Cables and hoses filling an 80 mm circle pass through the middle of a robot joint, and this pipe must keep them apart from the joint's grease and from a gear spinning round them. From the reducer's output face, the reducer's bore is 101 mm as far as 60 mm and the gear's is 104 from there to 168; a 100 mm lip seal runs on the pipe between 170 and 182 mm. Behind the face, the driven link has a recess 120.2 mm across and 5 deep, with a 6 mm dowel at 55 mm radius against the cables' twist, and a rubber cable clamp is pressed into that end. The pipe turns in the seal at up to 115 degrees a second; 300 a year.

The seal sets the outside at 100 mm. A 4 mm wall leaves a 92 mm bore, enough for the cables and a clamp round them, and 2 mm a side to the spinning gear.

A flange of 120 x 5 mm fills the link's recess, so the reducer traps it and no screws are needed. One 6.1 mm hole takes the dowel. Grease could still creep out along the reducer's bore, so a groove 10 mm from the face holds a 2.5 mm O-ring. Its floor is 97 mm across, which leaves 2 mm to the bore and squeezes the cord by a fifth. The wall there is still 2.5 mm.

The pipe ends at 185 mm, just past the seal. The seal is pushed on over this end, and a 0.5 mm chamfer there would only narrow it to 99 mm, so the lip could catch and be cut. The outside therefore tapers to 95 mm over the last 7 mm, about 20 degrees, with a 3 mm radius where the taper begins; that leaves a 1 mm rim at the tip, and the lip runs near 173 mm, clear of the taper. At 115 degrees a second its surface moves at only 0.1 m/s, so I turn it from C45 tube and leave it unhardened.

The model, in build123d:

```python
"""Large cable pipe."""

import math
from typing import NamedTuple
from build123d import *

def point(axis, u, v, w):
    return Vector({"x": (w, u, v), "y": (u, w, v), "z": (u, v, w)}[axis])


def polar(r, angle, centre=(0, 0)):
    return centre[0] + r * math.cos(math.radians(angle)), centre[1] + r * math.sin(math.radians(angle))


def bolt_circle(r, count, start=0, centre=(0, 0)):
    return [polar(r, start + 360 * k / count, centre) for k in range(count)]


def disc(d, centre=(0, 0)):
    return [(*centre, d / 2)]


def corners(points):
    """The outline through corner points (u, v, radius)."""
    ring = []
    for a, b, c in zip(points[-1:] + points, points, points[1:] + points[:1]):
        r = b[2] if len(b) > 2 else 0
        p, q = (Vector(*a[:2]) - Vector(*b[:2])).normalized(), (Vector(*c[:2]) - Vector(*b[:2])).normalized()
        turn = q.cross(p).Z
        centre = Vector(*b[:2]) + (p + q) * (r / abs(turn) if r else 0)
        ring.append((centre.X, centre.Y, math.copysign(r, turn)))
    return ring


def normals(ring):
    """The outward normal of the tangent that leaves each circle, in degrees."""
    return [math.degrees(math.atan2(b[1] - a[1], b[0] - a[0]) - math.acos(max(-1, min(1, (a[2] - b[2]) / math.dist(a[:2], b[:2])))))
            for a, b in zip(ring, ring[1:] + ring[:1])]


def segments(ring):
    """Lines (start, end) and arcs (start, middle, end) of an outline."""
    if len(ring) == 1:
        return [tuple(polar(ring[0][2], a + k, ring[0]) for k in (0, 90, 180)) for a in (0, 180)]
    out, leaves = [], normals(ring)
    for c, following, a, b in zip(ring, ring[1:] + ring[:1], leaves[-1:] + leaves, leaves):
        turn = (b - a) % 360 if c[2] > 0 else -((a - b) % 360)
        if abs(c[2]) > 1e-9:
            out.append(tuple(polar(c[2], a + turn * k, c) for k in (0, 0.5, 1)))
        if math.dist(polar(c[2], b, c), polar(following[2], b, following)) > 1e-6:
            out.append((polar(c[2], b, c), polar(following[2], b, following)))
    return out


def wire_of(axis, parts, at):
    spots = [[point(axis, *p, at) for p in part] for part in parts]
    return Wire([Edge.make_line(*p) if len(p) == 2 else Edge.make_three_point_arc(*p) for p in spots])


def wire(axis, ring, at):
    if len(ring) == 1:
        return Wire.make_circle(ring[0][2], Plane(point(axis, *ring[0][:2], at), point(axis, 1, 0, 0), point(axis, 0, 0, 1)))
    return wire_of(axis, segments(ring), at)


def sketch(axis, ring, at):
    return Face(wire(axis, ring, at))


def turned_outline(profile):
    """(r, z) anticlockwise; a third size is a chamfer, or a radius if negative. Square outside corners get the lead-in."""
    points = []
    for a, b, c in zip(profile[-1:] + profile, profile, profile[1:] + profile[:1]):
        p, q = Vector(*a[:2]) - Vector(*b[:2]), Vector(*c[:2]) - Vector(*b[:2])
        plain = b[0] > 0 and q.cross(p).Z > 0 and abs(p.dot(q)) < 1e-6 and min(p.length, q.length) > 1.4
        size = b[2] if len(b) > 2 else LEAD_IN * plain
        points += [tuple(Vector(*b[:2]) + w.normalized() * size)[:2] for w in (p, q)] if size > 0 else [(*b[:2], -size)]
    return corners(points)


def lathe_section(profile):
    return sketch("y", turned_outline(profile), 0)


def steps(*rows):
    """One side of a turned profile from rows (diameter, from, to)."""
    return [(d / 2, z) for d, start, end in rows for z in (start, end)]


def sleeve(outside, inside=()):
    """A turned profile from the rows of its outside and of its bore, both going up."""
    return steps(*outside) + (steps(*inside)[::-1] or [(0, outside[-1][2]), (0, outside[0][1])])


class Holes(NamedTuple):
    """kind: "tap", "clear" (for a screw of size d), "countersunk", "spot", "ream" or "drill"; sink: depth of the counterbore;
    turns: the holes are repeated at these angles about Z; place: the frame that they are given in; fine: a fine thread's pitch."""
    axis: str
    top: float
    floor: float
    spots: list
    d: float
    kind: str = "clear"
    sink: float = 0
    turns: tuple = (0,)
    place: Location = Location()
    fine: float = 0

    @property
    def pitch(self):
        return self.fine or PITCH[self.d]

    @property
    def drill(self):
        if self.kind == "tap":
            return round(self.d - self.pitch + 0.001, 1)
        return CLEARANCE[self.d] if self.kind in ("clear", "countersunk") else self.d

    @property
    def depth(self):
        return abs(self.top - self.floor)

    @property
    def drilled(self):
        return self.depth + (3 * self.pitch if self.kind == "tap" else {"spot": 0, "ream": 2}.get(self.kind, 0.5))

    def mouths(self):
        """A place at each mouth, z pointing out of the hole."""
        out = point(self.axis, 0, 0, self.top - self.floor)
        return [self.place * Rot(0, 0, a) * Location(Plane(point(self.axis, *s, self.top), point(self.axis, *polar(1, SEAM), 0), out)) for a in self.turns for s in self.spots]

    def solids(self):
        r = self.drill / 2
        if self.kind == "tap":
            mouth = [(r, -self.depth), (self.d / 2, -self.depth), (self.d / 2, 0)]
        elif self.kind == "countersunk":
            mouth = [(r, r - COUNTERSINK * self.d / 2), (COUNTERSINK * self.d / 2, 0)]
        else:
            mouth = [(r, -self.sink), (COUNTERBORE[self.d] / 2, -self.sink), (COUNTERBORE[self.d] / 2, 0)] if self.sink else [(r, 0)]
        hole = Solid.revolve(sketch("y", corners([(0, -self.drilled - r * DRILL_POINT * (self.kind != "spot")), (r, -self.drilled), *mouth, (0, 0)]), 0), 360, Axis.Z)
        return [hole.moved(place) for place in self.mouths()]


def machine(features):
    """Cuts pockets and holes in the part that is being built."""
    for feature in features:
        add(feature.solids(), mode=Mode.SUBTRACT, clean=False)


class Gear(NamedTuple):
    module: float
    teeth: int
    start: float
    end: float

    @property
    def pitch(self):
        return self.module * self.teeth / 2

    @property
    def tip(self):
        return self.pitch + self.module


def half_tooth(module, teeth, r, thinner):
    """Half the angle that an involute tooth takes at radius r, in degrees."""
    pressure = math.radians(PRESSURE_ANGLE)
    at_r = math.acos(min(module * teeth / 2 * math.cos(pressure) / r, 1))
    return math.degrees((math.pi / 2 - thinner / module) / teeth + math.tan(pressure) - pressure - math.tan(at_r) + at_r)


def tooth_outline(gear, internal=False):
    """Lines and arcs round a spur gear with a tooth on +X, or round the hole of an internal gear with a gap there."""
    m, thinner = gear.module, BACKLASH * gear.module * (-1 if internal else 1)
    root, tip = (gear.pitch - 0.85 * m, gear.pitch + 1.25 * m) if internal else (gear.pitch - 1.25 * m, gear.tip)
    base = max(root, gear.pitch * math.cos(math.radians(PRESSURE_ANGLE)))
    parts = []
    for k in range(gear.teeth):
        def on(r, side, k=k):
            return polar(r, 360 * k / gear.teeth + side * half_tooth(m, gear.teeth, r, thinner))
        flanks = [[(on(root, s), on(base, s))] * (base > root) + [tuple(on(r, s) for r in (base, (base + tip) / 2, tip))] for s in (-1, 1)]
        parts += flanks[0] + [(on(tip, -1), on(tip, 1))] + [f[::-1] for f in flanks[1][::-1]] + [(on(root, 1), on(root, -1, k + 1))]
    return parts


def cut_teeth(gear):
    """Cuts the gaps of a spur gear in the part that is being built."""
    gaps = Face(wire("z", disc(2 * gear.tip + 4), gear.start), [wire_of("z", tooth_outline(gear), gear.start)])
    extrude(gaps, amount=gear.end - gear.start, dir=(0, 0, 1), mode=Mode.SUBTRACT)


PITCH = {3: 0.5, 4: 0.7, 5: 0.8, 6: 1, 8: 1.25, 10: 1.5, 12: 1.75, 16: 2, 24: 3}
CLEARANCE = {3: 3.4, 4: 4.5, 5: 5.5, 6: 6.6, 8: 9, 10: 11, 12: 13.5, 16: 17.5}
COUNTERBORE = {3: 6.5, 4: 8, 5: 10, 6: 11, 8: 15, 10: 18, 12: 20, 16: 26}
COUNTERSINK = 2.24  # ISO 10642
DRILL_POINT = math.tan(math.radians(31))
LEAD_IN = 0.5
SEAM = 37
PRESSURE_ANGLE = 20
BACKLASH = 0.025  # of the module, off each gear of a pair


class Drive(NamedTuple):
    """A hollow cycloidal reducer with its centre gear, along z from the output face; the motor lies toward +x."""
    ratio: int
    length: float
    flange: tuple  # diameter, from, to
    case: float
    carrier: float
    hub: float
    pipe: float
    case_bolts: tuple  # spots, size
    carrier_bolts: tuple
    hub_screws: tuple
    gear: Gear
    bearing: tuple  # bore, outside, width
    seal: tuple
    reach: float  # to the motor
    dowel: tuple  # clocks the carrier on its link
    bolt_length: float  # of the carrier's bolts, which go two diameters into the link
    boss: float  # the link's thickness there

    @property
    def seat(self):
        return self.flange[2]

    @property
    def bearing_at(self):
        return self.gear.end + 4

    @property
    def top(self):
        return self.bearing_at + self.bearing[2] + self.seal[2]


MOTOR_PINION = Gear(2.5, 23, 0, 28)
BIG_GEAR = Gear(2.5, 101, 124, 149)
BIG = Drive(35, 110, (364, 30, 60), 316, 264, 166, 100, (bolt_circle(170, 16, 11.25), 12), ([polar(100, a + b) for a in (90, 210, 330) for b in (-22, 0, 22)], 16),
            (bolt_circle(74, 6), 8), BIG_GEAR, (120, 150, 16), (100, 120, 12), BIG_GEAR.pitch + MOTOR_PINION.pitch, polar(100, 30), 120, 50)
PIPE_WALL = 4
PIPE_FLANGE = (20, 5)
PIPE_GROOVE, PIPE_CORD = (10, 13.4), 2.5  # its O-ring is squeezed by a fifth
SEAL_TAPER = (5, 7, 3)  # it leads the lip seal on: off the diameter, length, and the radius where it begins


def pipe_key(drive):
    """A dowel in the link keeps the loom's twist from turning the pipe."""
    return Holes("z", -PIPE_FLANGE[1], 0, [(drive.pipe / 2 + PIPE_FLANGE[0] / 4, 0)], 6.1, "drill")


def pipe_seal(drive):
    """The O-ring that keeps the grease from the cables: bore, cord."""
    return drive.pipe - 3, PIPE_CORD


def pipe_profile(drive):
    outside = [(drive.pipe + PIPE_FLANGE[0], -PIPE_FLANGE[1], 0), (drive.pipe, 0, PIPE_GROOVE[0]), (pipe_seal(drive)[0], *PIPE_GROOVE), (drive.pipe, PIPE_GROOVE[1], drive.top + 4)]
    plain, (less, length, radius) = sleeve(outside, [(drive.pipe - 2 * PIPE_WALL, -PIPE_FLANGE[1], drive.top + 4)]), SEAL_TAPER
    k = 2 * len(outside) - 1  # the outer corner of the end that the seal is pushed on over
    return plain[:k] + [(drive.pipe / 2, drive.top + 4 - length, -radius), ((drive.pipe - less) / 2, drive.top + 4)] + plain[k + 1:]


profile = pipe_profile(BIG)
cuts = [pipe_key(BIG)]
gear = None

with BuildPart() as piece:
    revolve(lathe_section(profile), Axis.Z)
    if gear:
        cut_teeth(gear)
    machine(cuts)

result = piece.part
```
